Five keys operate a hand exercise device through openings in its arched cover. Measure x from the housing's wrist end, y from its middle and z from the circuit board's top.

- Switches 1.5 mm high with 0.25 mm travel stand at (31, 0), (37.7, ±21) and (24.2, ±14.5).
- The cover's openings above them are 11.8 mm across at the first and 9.6 mm at the others. Its outer face lies at about z 10.7 and 8.7 there, and is supplied as a surface.
- The 1.6 mm board has 2.2 mm holes at (34, ±11). Posts of the cover come down to z 1 above them.
- A light plate begins at x 45 on the middle line, 42 at y ±9 and 43.5 at y ±13.5. Stay behind it there.
- Weak fingers must find the keys easily, and the central power key must be recognisable by touch.
- Dry rooms; 10,000 a year.

One silicone moulding replaces five loose caps and their springs. A 1 mm mat joins the keys. Two 2 mm pegs locate it in the board's holes, and the cover's posts hold it down. The mat's front edge is notched to leave the light plate free.

Each key stands on a conical skirt, 0.7 mm thick measured level, which flexes when the key is pressed. Inside it a 3 mm plunger ends 1.75 mm above the board. That leaves 0.25 mm over the switch, so a resting key does not hold it down. The board closes the hollow under each key, and air trapped there would stiffen the press and could slow the key's return. So a groove 2 mm wide and 0.3 mm deep in the mat's underside leads from each hollow to the nearest edge: the rear one for the two keys nearest the wrist, the front one for the other three.

The keys are 11.4 and 9.2 mm across, which leaves 0.2 mm all round in the openings. Their tops follow the cover's surface and stand 0.15 mm proud. The larger central key has a ring and bar sunk about 0.75 mm into its top, so a fingertip can tell it from the rest. Compression moulding forms mat, skirts and pegs together.

CAD program (build123d, mm):

```python
"""Keypad. Five silicone keys on one mat; each stands on a thin conical skirt over its switch, and its top follows the cover.

Z = 0 is the housing's seam, 15.2 below the board's top."""

import functools
import math
from bisect import bisect
from itertools import accumulate
from build123d import *

DRAFT = 1  # degrees, for a post that is given none; the keys' sides are straight
LEAD_IN = 0.3  # chamfer of the pegs' ends
LENGTH, BASE_DEEP = 92, 12
FRONT_BOW, REAR_BOW = 110, 66  # radii of the two ends, seen from above
FRONT_EDGE, REAR_EDGE = 2.6, 7
FRONT_LEAN, REAR_LEAN = 2, 4
COVER_ROWS = [(-6, 33, 16.3, 11, 50, 33), (8, 38, 21.4, 14, 60, 31), (22, 41.8, 24.8, 14, 76, 27), (36, 44, 26.2, 12.5, 96, 22), (50, 44.7, 26.1, 10, 116, 16),
              (64, 44.8, 24.7, 8, 135, 11), (78, 44, 21.6, 6, 190, 7), (96, 42, 16.2, 4.5, 400, 4)]
BASE_SHOULDERS = [8.5, 8.5, 8, 6.5, 5, 4, 3.5, 3.2]
BASE_LEAN, BASE_CROWN, BASE_FLAT = 3, 9000, 0.4  # the sole is flattened by BASE_FLAT
KEYS = [(31, 0, 11.4), (37.7, 21, 9.2), (37.7, -21, 9.2), (24.2, 14.5, 9.2), (24.2, -14.5, 9.2)]  # x, y, diameter
KEY_PROUD = 0.15
BOARD_Z, BOARD_T = 13.6, 1.6
LOCATOR_D, LOCATOR_L = 2, 1.4  # pegs, in the board's holes
SWITCH_H = 1.5
MAT_T, MAT_PINS = 1, [(34, 11), (34, -11)]  # of the keypad
SKIRT_OUT, SKIRT_T, SKIRT_TOP, PLUNGER_D, KEY_LIFT = 1.1, 0.7, 2.4, 3, 0.25  # a key stands KEY_LIFT over its switch, which travels 0.25
VENT_W, VENT_DEEP, VENT_ENDS = 2, 0.3, [40, 45, 45, 17, 17]  # grooves that let the air out from under the keys; each ends at an x just past the mat's nearest edge
MAT_SIDE = [(17.8, 19.5, 4), (32, 27.6, 4), (44, 27.6, 4), (44, 15, 2), (39, 11, 2)]  # x, y, corner radius
MAT_OUTLINE = [(x, -y, r) for x, y, r in MAT_SIDE] + MAT_SIDE[::-1]
BOARD_TOP = BOARD_Z + BOARD_T


def polar(r, angle, centre=(0, 0)):
    return centre[0] + r * math.cos(math.radians(angle)), centre[1] + r * math.sin(math.radians(angle))


def tan(angle):
    return math.tan(math.radians(angle))


def outline(*steps):
    """A flat face through points; a pair (middle, end) in place of a point is an arc."""
    with BuildSketch() as sketch:
        with BuildLine():
            here = steps[0]
            for step in (*steps[1:], steps[0]):
                if isinstance(step[0], tuple):
                    ThreePointArc(here, *step)
                    here = step[1]
                elif math.dist(here, step) > 1e-6:
                    Line(here, step)
                    here = step
        make_face()
    face = sketch.face()
    return face if face.normal_at().Z > 0 else -face


def rounded(corners):
    """A polygon whose corners (x, y, radius) are rounded."""
    with BuildSketch() as sketch:
        add(outline(*[c[:2] for c in corners]))
        for x, y, radius in corners:
            if radius:
                fillet(sketch.vertices().sort_by_distance((x, y, 0))[0], radius)
    face = sketch.face()
    return face if face.normal_at().Z > 0 else -face


def rectangle(x0, x1, y0, y1):
    return outline((x0, y0), (x1, y0), (x1, y1), (x0, y1))


def prism(face, z0, z1, draft=0.0):
    """The face raised from z0 to z1, narrowing toward z1 by the draft."""
    with BuildPart() as raised:
        extrude(face, abs(z1 - z0), dir=(0, 0, 1), taper=draft)
    solid = raised.solid()
    return Pos(0, 0, z0) * (solid if z1 > z0 else solid.mirror(Plane.XY))


def post(at, d, z0, z1, draft=DRAFT):
    """A round boss or core pin, d across at z0 and narrowing toward z1."""
    plane = Plane((at[0], at[1], z0), x_dir=(1, 0, 0), z_dir=(0, 0, z1 - z0))
    high = abs(z1 - z0)
    return Solid.make_cone(d / 2, d / 2 - high * tan(draft), high, plane) if draft else Solid.make_cylinder(d / 2, high, plane)


def slab(z0, z1):
    return Solid.make_box(400, 400, abs(z1 - z0), Plane((-200, -200, min(z0, z1))))


def turned(*steps):
    """A profile of (radius, z) turned about Z."""
    with BuildPart() as part:
        revolve(Plane.XZ * outline(*steps), Axis.Z)
    return part.solid()


def crown_section(x, half, high, shoulder, crown, lean):
    """One section of a shell: leaning sides, round shoulders and an arched crown, carried on a little below the seam."""
    y0, z0, t = half - shoulder / math.cos(math.radians(lean)), high - crown, tan(lean)
    a, b, c = 1 + t * t, y0 * t + z0, y0 * y0 + z0 * z0 - (crown - shoulder) ** 2
    z = (b + math.sqrt(b * b - a * c)) / a
    centre = (y0 - z * t, z)
    top = math.degrees(math.atan2(z - z0, centre[0]))
    foot, knee = Vector(half + 3 * t, -3), Vector(polar(shoulder, lean, centre))
    fine = [foot + (knee - foot) * (k / 40) for k in range(40)]
    fine += [Vector(polar(shoulder, lean + (top - lean) * k / 40, centre)) for k in range(40)]
    fine += [Vector(polar(crown, top + (90 - top) * k / 40, (0, z0))) for k in range(41)]
    run = [0, *accumulate((q - p).length for p, q in zip(fine, fine[1:]))]
    shares = [(1 - math.cos(math.pi * k / 18)) / 10 + 0.8 * k / 18 for k in range(19)]
    spots = [(min(bisect(run, s := run[-1] * share ** 1.3), len(run) - 1) - 1, s) for share in shares]
    side = [fine[i] + (fine[i + 1] - fine[i]) * ((s - run[i]) / (run[i + 1] - run[i])) for i, s in spots]
    points = [Vector(x, p.X, p.Y) for p in side] + [Vector(x, -p.X, p.Y) for p in side[-2::-1]]
    marks = [share ** 1.3 for share in shares]
    curve = Edge.make_spline(points, parameters=marks + [2 - m for m in marks[-2::-1]])
    return Wire([curve, Edge.make_line(points[-1], points[0])])


def shell_rows(rows, wall, shoulders=None, deep=0):
    """The rows of a cover, or with shoulders those of its base, taken in by the wall."""
    if shoulders:
        rows = [(r[0], r[1], deep + BASE_FLAT, s, BASE_CROWN, BASE_LEAN) for r, s in zip(rows, shoulders)]
    near = [(rows[max(k - 1, 0)], rows[min(k + 1, len(rows) - 1)]) for k in range(len(rows))]
    steep = lambda a, b, i: math.hypot(1, (b[i] - a[i]) / (b[0] - a[0]))
    return [(x, half - wall * steep(a, b, 1), high - wall * steep(a, b, 2), max(shoulder - wall * steep(a, b, 2), 1.2), crown - wall * steep(a, b, 2), lean)
            for (x, half, high, shoulder, crown, lean), (a, b) in zip(rows, near)]


@functools.cache
def housing_skin(side, wall=0.0):
    """The cover's (side 1) or the base's (side -1) body, or with a wall the room in it; both run on a little past the seam."""
    rows = shell_rows(COVER_ROWS, wall, BASE_SHOULDERS if side < 0 else None, BASE_DEEP)
    with BuildPart() as skin:
        add(Solid.make_loft([crown_section(*row) for row in rows]))
        for centre, bow, lean, edge, pick in ((LENGTH - FRONT_BOW, FRONT_BOW, FRONT_LEAN, FRONT_EDGE, -1), (REAR_BOW, REAR_BOW, REAR_LEAN, REAR_EDGE, 0)):
            end = Pos(centre, 0, 0) * Rot(0, 0, 90) * post((0, 0), 2 * (bow - wall + 5 * tan(lean)), -5, 35, lean)
            add(end.fuse(prism(rectangle(*((-20, 50) if pick else (50, 120)), -60, 60), -5, 35)), mode=Mode.INTERSECT)
            face = skin.faces().filter_by(GeomType.CONE).sort_by(Axis.X)[pick]
            fillet([e for e in face.edges() if e.bounding_box().max.Z > 0], edge - wall)
        if side < 0:
            add(slab(BASE_DEEP - wall, 40), mode=Mode.SUBTRACT)
    return skin.solid() if side > 0 else skin.solid().mirror(Plane.XY)


def height(skin, at):
    return max(point.Z for point, _ in skin.find_intersection_points(Axis((*at, -20), (0, 0, 1))))


def locators(spots, root):
    """Pegs that stand down into the board's holes."""
    tip = BOARD_TOP - LOCATOR_L
    return [Pos(*at) * turned((0, root), (LOCATOR_D / 2, root), (LOCATOR_D / 2 - 0.03, tip + LEAD_IN), (LOCATOR_D / 2 - LEAD_IN, tip), (0, tip)) for at in spots]


def key_well(r, grow=0.0):
    """The room under a key of radius r: inside its skirt, round its plunger."""
    foot, tip = r + SKIRT_OUT - SKIRT_T + grow, SWITCH_H + KEY_LIFT + grow
    return turned((0, -1), (foot, -1), (foot, MAT_T), (r - SKIRT_T + grow, SKIRT_TOP + grow), (PLUNGER_D / 2 + 0.2 - grow, SKIRT_TOP + grow), (PLUNGER_D / 2 - grow, tip), (0, tip))


with BuildPart() as keypad:
    add(prism(rounded(MAT_OUTLINE), BOARD_TOP, BOARD_TOP + MAT_T))
    add(locators(MAT_PINS, BOARD_TOP))
    for (x, y, d), end in zip(KEYS, VENT_ENDS):
        add(Pos(x, y, BOARD_TOP) * turned((0, MAT_T), (d / 2 + SKIRT_OUT, MAT_T), (d / 2, SKIRT_TOP), (0, SKIRT_TOP)))
        add(post((x, y), d, BOARD_TOP + SKIRT_TOP, 30, 0) & (Pos(0, 0, KEY_PROUD) * housing_skin(1)))
        add(Pos(x, y, BOARD_TOP) * key_well(d / 2), mode=Mode.SUBTRACT)
        add(prism(rectangle(*sorted((x, end)), y - VENT_W / 2, y + VENT_W / 2), BOARD_TOP - 1, BOARD_TOP + VENT_DEEP), mode=Mode.SUBTRACT)
    # the power key's ring and bar, sunk to be felt
    with BuildSketch(Plane.XY.offset(height(housing_skin(1), KEYS[0][:2]) - 0.6)):
        with Locations(KEYS[0][:2]):
            Circle(3.6)
            Circle(2.8, mode=Mode.SUBTRACT)
            Rectangle(5, 3, align=(Align.MIN, Align.CENTER), mode=Mode.SUBTRACT)
            Rectangle(4, 0.8, align=(Align.MIN, Align.CENTER))
    extrude(amount=2, mode=Mode.SUBTRACT)

result = keypad.part
```
